Closes the rear of a small air cylinder, and must come out for a change of seals. Datum: the body's rear face, Z inward.
- Bore: 17.0 mm to Z 1.1, a 30° lead-in, then 16.5 mm from Z 1.53
- Retaining ring: Z 0.5 to 0.96, 14.9 mm inside
- Seal: O-ring 14.5 × 1
- Air port: a window in the bore's side from Z 2.83 to 5.08. The seal must stay behind it, and the cap must not shut it
- Piston: rests on the cap at Z 2.36 with a 6 mm pad. Round the pad its back is 13.3 mm across; its 15.9 mm rim starts at Z 4.86
- Load: 150 N outward from 7 bar, or 170 N on the pad
- A robot's plate lies on the rear face, so nothing may stand out

Since the ring already holds it, the cap can be a plain plug, turned from 7075-T6 in two chuckings and anodised.

Its body is 16.42 mm across and 2.3 mm long. A groove 14.9 mm across and 1.3 wide squeezes the O-ring by 20%, which is fine for a seal that does not slide. The groove ends at Z 2.76, just behind the air port's window. The cap's front, at Z 3.26, covers the first 0.4 mm of the window and leaves the rest open. A 16.8 mm rim behind the groove is too large for the 16.5 mm bore, so the cap stops in the lead-in and cannot slip inward.

The front is dished, 13.7 mm across and 0.9 deep, and the piston's back sits in it, which saves that much length. The floor that remains is 1.4 mm thick. As a disc held at its rim, with 170 N on the pad, it stays below 100 MPa.

A 5 mm boss on the back gives pliers a hold. It is 0.8 mm high and ends 0.16 mm inside the rear face.

CAD program (build123d, mm):

```python
"""End cap. Z runs inward from the face that lies on the retaining ring, 0.96 inside the body's rear face."""

from build123d import *

BORE_D = 16.0
LEAD_IN = 0.25
CAP_BORE_D = BORE_D + 2 * LEAD_IN
MOUTH_D = CAP_BORE_D + 2 * LEAD_IN
BREAK = 0.2
NARROW_GROOVE = 1.3
CAP_RIM_D, CAP_RIM_T = MOUTH_D - 0.2, 0.15  # the cone ahead of the rim stops in the bore's first lead-in
CAP_D, CAP_T = CAP_BORE_D - 0.08, 2.3
CAP_GROOVE_D, CAP_GROOVE_Z = 14.9, 0.5  # 20% squeeze
CAP_DISH_D, CAP_FLOOR_T = 13.7, 1.4  # the piston's cup reaches into the dish
CAP_GRIP_D, CAP_GRIP_H = 5.0, 0.8  # boss for the pliers that draw the cap out


def cap_profile():
    """The cap's outside without its groove, as radius and Z, from the face on the retaining ring to the dish's rim."""
    rim, r = CAP_RIM_D / 2, CAP_D / 2
    return [(rim, 0), (rim, CAP_RIM_T), (r, CAP_GROOVE_Z), (r, CAP_T - BREAK), (r - BREAK, CAP_T)]


with BuildPart() as cap:
    with BuildSketch(Plane.XZ):
        Polygon((0, 0), *cap_profile(), (CAP_DISH_D / 2, CAP_T), (CAP_DISH_D / 2, CAP_FLOOR_T), (0, CAP_FLOOR_T), align=None)
        with Locations((CAP_GROOVE_D / 2, CAP_GROOVE_Z)):
            Rectangle(CAP_D / 2, NARROW_GROOVE, align=Align.MIN, mode=Mode.SUBTRACT)
    revolve(axis=Axis.Z)
    # boss for pliers
    with BuildSketch():
        Circle(CAP_GRIP_D / 2)
    extrude(amount=-CAP_GRIP_H)

result = cap.part
```
